- Covers the electronics on top of a spraying drone's hub. 200 a year.
- Datum: hub centre, at the seam with the skirt below. The outline there is shared. One quarter's corners (x, y, radius; c = concave): 179, 0, R40; 167, 48, R30c; 167, 64, R14; 135, 122, R14; 114, 122, R45c; 50, 144, R40c; 31, 172, R14.
- Eight posts with M3 threads 10 mm up, square to the outline at (±169.5, ±37.8) and (±90.4, ±130.1). Their faces lean in 6 degrees, 2.05 mm inside the outline at the seam.
- Six arms leave at 30, 90, 150 degrees and so on, 44 mm wide and 20 mm above the datum.
- A sponge strip runs round inside, 3.5 mm in from the outline, 20 to 23 mm up.
- Electronics reach 38 mm up.
- Sees spray, sun, rinsing and vibration; no flight load.

This is a large, lightly loaded cover, and 200 a year won't repay an injection mould of this size. I vacuum-form it from 3 mm ABS over a raised tool, then rout the edge and paint it. Roof and walls have about 1.5 times the area of the flat sheet they are drawn from, so the sheet thins to the 2 mm drawn, on average.

The walls lean in 6 degrees. That follows the posts and lets the sheet come off the tool. The edge stops 0.2 mm above the seam, so it doesn't ride on the skirt. Six notches, 45.2 mm wide and 20.6 mm above the datum, leave 0.6 mm round each arm. Eight 3.4 mm holes are drilled square to the wall for the post screws.

The roof rises about 75 mm, well over the 38 mm of electronics. Two terraces with sloping steps, and a shallow valley with a 6 mm wide rib along its middle, break up the broad roof and stiffen the thin sheet. The wall presses the sponge strip by 0.6 to 0.9 mm, which keeps drips off the electronics.

The part in CadQuery (millimetres):

```python
"""Canopy."""

import math
import cadquery as cq

CLEAR = {3: 3.4, 4: 4.5, 5: 5.5, 6: 6.6}
ARM_ANGLES = [30 + 60 * k for k in range(6)]
HUB_PLAN = [  # a quarter of the outline at the seam: x, y and the corner's radius, which is negative where the wall is drawn in between the arms' lobes
    (179, 0, 40), (167, 48, -30), (167, 64, 14), (135, 122, 14), (114, 122, -45), (50, 144, -40), (31, 172, 14),
]
POST_SPOTS = [(0, 39), (4, 25)]  # wall of the outline and distance along it
EDGE_SCREW_Z = 10
SHELL_T = 2
SHELL_DRAFT = 6
SEAM_GAP = 0.4
DOMES = [(72, 390), (75, 450), (79, 500)]  # crown and radius of the rim and of the two terraces; the rim arches between the arms and dips over each
DOME_STEPS = [  # the edge of each terrace at STEP_Z
    [(-215, 66), (-100, 110), (-10, 139), (55, 117), (215, 80)],
    [(-215, 42), (-110, 86), (-10, 114), (36, 90), (215, 58)],
]
STEP_Z, STEP_SLOPE = 50, 35
VALLEY = [(3, 8), (7, 10), (75, 3)]  # the roof falls toward a rib on its centre line: y, and depth under the crown
ARM_NOTCH_PLAY = 0.6
ROOT_W = 44
ROOT_H = 40


def sin(degrees):
    return math.sin(math.radians(degrees))


def cos(degrees):
    return math.cos(math.radians(degrees))


def tan(degrees):
    return math.tan(math.radians(degrees))


def both_sides(half):
    """A closed outline from its half on the +y side."""
    return [*half, *[(x, -y, *rest) for x, y, *rest in reversed(half) if y]]


def inset(corners, by):
    """The corners of an outline whose sides are moved inward."""
    turn = math.copysign(1, sum(a[0] * b[1] - a[1] * b[0] for a, b in zip(corners, [*corners[1:], corners[0]])))
    moved = []
    for before, here, after in zip([corners[-1], *corners], corners, [*corners[1:], corners[0]]):
        a = (cq.Vector(*here) - cq.Vector(*before)).normalized()
        b = (cq.Vector(*after) - cq.Vector(*here)).normalized()
        shift = turn * by / (1 + a.dot(b))
        moved.append((here[0] - (a.y + b.y) * shift, here[1] + (a.x + b.x) * shift))
    return moved


def outline(corners, z=0):
    return cq.Workplane("XY", origin=(0, 0, z)).polyline(corners).close().val()


def four_quarters(quarter):
    return both_sides([*quarter, *[(-x, *rest) for x, *rest in reversed(quarter)]])


def hub_outline(by, z=0):
    """The outline at the seam, moved inward."""
    corners = four_quarters(HUB_PLAN)
    spots = [cq.Vector(*spot) for spot in inset([corner[:2] for corner in corners], by)]
    arcs = []
    for before, here, after, (_, _, radius) in zip([spots[-1], *spots], spots, [*spots[1:], spots[0]], corners):
        a, b = (before - here).normalized(), (after - here).normalized()
        r, half = abs(radius - by), math.degrees(a.getAngle(b)) / 2
        points = (here + a * (r / tan(half)), here + (a + b).normalized() * (r / sin(half) - r), here + b * (r / tan(half)))
        arcs.append([(p.x, p.y) for p in points])
    sketch = cq.Workplane("XY", origin=(0, 0, z)).moveTo(*arcs[-1][2])
    for start, middle, end in arcs:
        sketch = sketch.lineTo(*start).threePointArc(middle, end)
    return sketch.close().val()


def wall_place(wall, along, sx=1, sy=1):
    """A place on the hub's outline: x points out of the wall."""
    a, b = (cq.Vector(x * sx, y * sy) for x, y, _ in HUB_PLAN[wall:wall + 2])
    way = (b - a).normalized()
    x_dir = cq.Vector(way.y, -way.x) * (sx * sy)
    return cq.Location(cq.Plane(origin=a + way * along, xDir=x_dir, normal=(0, 0, 1)))


def on_wall(place, z):
    """On the outside of the drafted wall at height z, with z pointing out of it."""
    return place * cq.Location((-abs(z) * tan(SHELL_DRAFT), 0, z), (0, 1, 0), 90 - math.copysign(SHELL_DRAFT, z))


POST_PLACES = [wall_place(*spot, sx, sy) for spot in POST_SPOTS for sx in (1, -1) for sy in (1, -1)]


def dome(top, radius, wall):
    return cq.Workplane("YZ", origin=(0, 0, top - radius)).sphere(radius - wall)


def valley(wall):
    """What the valley takes out of the upper terrace."""
    top, radius = DOMES[-1]
    half = [*[(y, top - depth) for y, depth in VALLEY], (VALLEY[-1][0], top + 10)]
    centre = top - radius
    return (
        cq.Workplane("YZ")
        .polyline(inset([*half, *[(-y, z) for y, z in reversed(half)]], -wall))
        .close()
        .revolve(50, (0, centre), (1, centre))
        .rotate((0, 0, centre), (0, 1, centre), -25)
    )


ROOF_FOOT, ROOF_TOP = 15, DOMES[-1][0] + 3


def canopy_roof(wall):
    """The rim's dome with the two terraces on it."""
    roof = dome(*DOMES[0], wall)
    for terrace, half in zip(DOMES[1:], DOME_STEPS):
        levels = [(z, (z - STEP_Z) * tan(STEP_SLOPE) + wall / cos(STEP_SLOPE)) for z in (ROOF_FOOT, ROOF_TOP)]
        step = cq.Solid.makeLoft([outline(both_sides([(x, y - by) for x, y in half]), z) for z, by in levels], True)
        roof = roof.union(cq.Workplane(obj=step).intersect(dome(*terrace, wall)))
    return roof


def canopy_body(wall=0, below=0):
    """The canopy as one solid; with wall, the room inside it."""
    hub = cq.Solid.makeLoft([hub_outline(wall + z * tan(SHELL_DRAFT), z) for z in (-below, ROOF_TOP)], True)
    return canopy_roof(wall).intersect(cq.Workplane(obj=hub)).cut(valley(wall))


NOTCH_W, NOTCH_H = ROOT_W + 2 * ARM_NOTCH_PLAY, ROOT_H + 2 * ARM_NOTCH_PLAY
NOTCH_FROM, NOTCH_TO = 155, 195


def arm_notches():
    return (
        cq.Workplane("XY")
        .polarArray((NOTCH_FROM + NOTCH_TO) / 2, ARM_ANGLES[0], 360, 6)
        .box(NOTCH_TO - NOTCH_FROM, NOTCH_W, NOTCH_H)
    )


edge_screws = (
    cq.Workplane("XY")
    .pushPoints([on_wall(place, EDGE_SCREW_Z) for place in POST_PLACES])
    .cylinder(4 * SHELL_T, CLEAR[3] / 2)
)

canopy = (
    canopy_body(0, -SEAM_GAP / 2)
    .cut(canopy_body(SHELL_T, 1))
    .cut(arm_notches())
    .cut(edge_screws)
)

result = canopy
```
